We need the upper edge member of the cart's welded frame, one for each side, 100 a year. Measure from its front end.

Six 40 mm square steel cross members butt against its inner face, level with it, centred at 20, 166, 468, 714, 911 and 1139 mm. The frame ends at 1159 mm, where the tail panel lies against it up to 14 mm below the rail's top. Those at 20 and 911 hang from the rails alone, and each brings up to 184 N to a rail from the load on the deck; allow three times that for bumps.

The 2 mm deck sheets lie on top, held by M5 screws on the rail's centreline at 46, 206, 356, 826, 986 and 1136 mm. A side panel lies against the outer face, with M5 screws at 86, 426, 766 and 1106 mm, 24 mm below the top. Nobody can reach inside to hold a nut. It lives outdoors in mud and wet grass.

The cross members are 40 mm square, so I use the same 40 x 40 x 3 mm S235 tube, sawn to 1159 mm. Top, inner and outer faces then all line up for welding and for the panels.

The worst bending is at the front, where 184 N hangs 146 mm ahead of the second member: 27 N m on a section modulus of 4,800 mm³, or 5.6 MPa, and 17 MPa in a bump. Strength doesn't decide the wall. The screws do: blind rivet nuts grip up to 3 mm, and they need no hand inside.

The six 7 mm holes on top go through the upper wall only. The four side holes go through both walls, so one drilled piece serves left and right. Holes are drilled in a jig, the rail is welded in and powder coated with the frame, and the nuts are set after coating.

Without plugs, the front end and the four side holes left over in the inner wall let mud and water in to steel that the powder hardly reaches. So after coating, a plastic plug for 40 x 40 x 3 mm tube is pressed into the front end and 7 mm caps are snapped into those four holes. The tail panel dams the lower 23 mm of the rear opening, so water can't run out there: it leaves by a 6 mm drain hole through the lower wall, 20 mm from the rear end, drilled with the others before coating.

CAD program (FreeCAD, mm):

```python
"""Top rail. y runs to the rear and the front end is at y = -246, so a place in the brief is y + 246; x = 0 and z = 0 are the tube's middle."""

import FreeCAD as App
import Part
from FreeCAD import Vector

RIVET_NUT = {5: (7, 12, 5.5), 6: (9, 14, 6.5)}  # hole, length, length of thread


def spot(axis, level, a=0, b=0):
    return Vector(*{"x": (level, a, b), "y": (a, level, b), "z": (a, b, level)}[axis])


def grid(first, second):
    return [(a, b) for a in first for b in second]


def holes(axis, mouth, end, d, spots=((0, 0),)):
    """Drilled holes; a tapped hole has its thread's major diameter."""
    direction = spot(axis, end - mouth)
    return [Part.makeCylinder(d / 2, abs(end - mouth), spot(axis, mouth, a, b), direction) for a, b in spots]


def block(start, end, side, radius):
    """A square bar along y, with rounded corners."""
    box = Part.makeBox(side, end - start, side, Vector(-side / 2, start, -side / 2))
    corners = [e for e in box.Edges if e.BoundBox.YLength > (end - start) / 2]
    return box.makeFillet(radius, corners)


TUBE = 40
TUBE_WALL = 3
TAIL_Y = 913
DECK_Y = -246
HOOD_SCREWS = (-200, -40, 110)
DECK_SCREWS = (580, 740, 890)
SIDE_SCREWS = (-160, 180, 520, 860)


def tube(start, end, side=TUBE, wall=TUBE_WALL):
    outside = block(start, end, side, 1.5 * wall)
    inside = block(start, end, side - 2 * wall, 0.5 * wall)
    return outside.cut(inside)


rail = tube(DECK_Y, TAIL_Y)
cuts = holes("z", TUBE / 2, 0, RIVET_NUT[5][0], grid([0], HOOD_SCREWS + DECK_SCREWS))
cuts += holes("x", TUBE / 2, -TUBE / 2, RIVET_NUT[5][0], grid(SIDE_SCREWS, [-4]))  # those in the inner wall are capped after coating
cuts += holes("z", -TUBE / 2, 0, 6, [(0, TAIL_Y - 20)])  # drain, as the tail panel dams the rear opening

result = rail.cut(cuts)
Part.show(result)
```
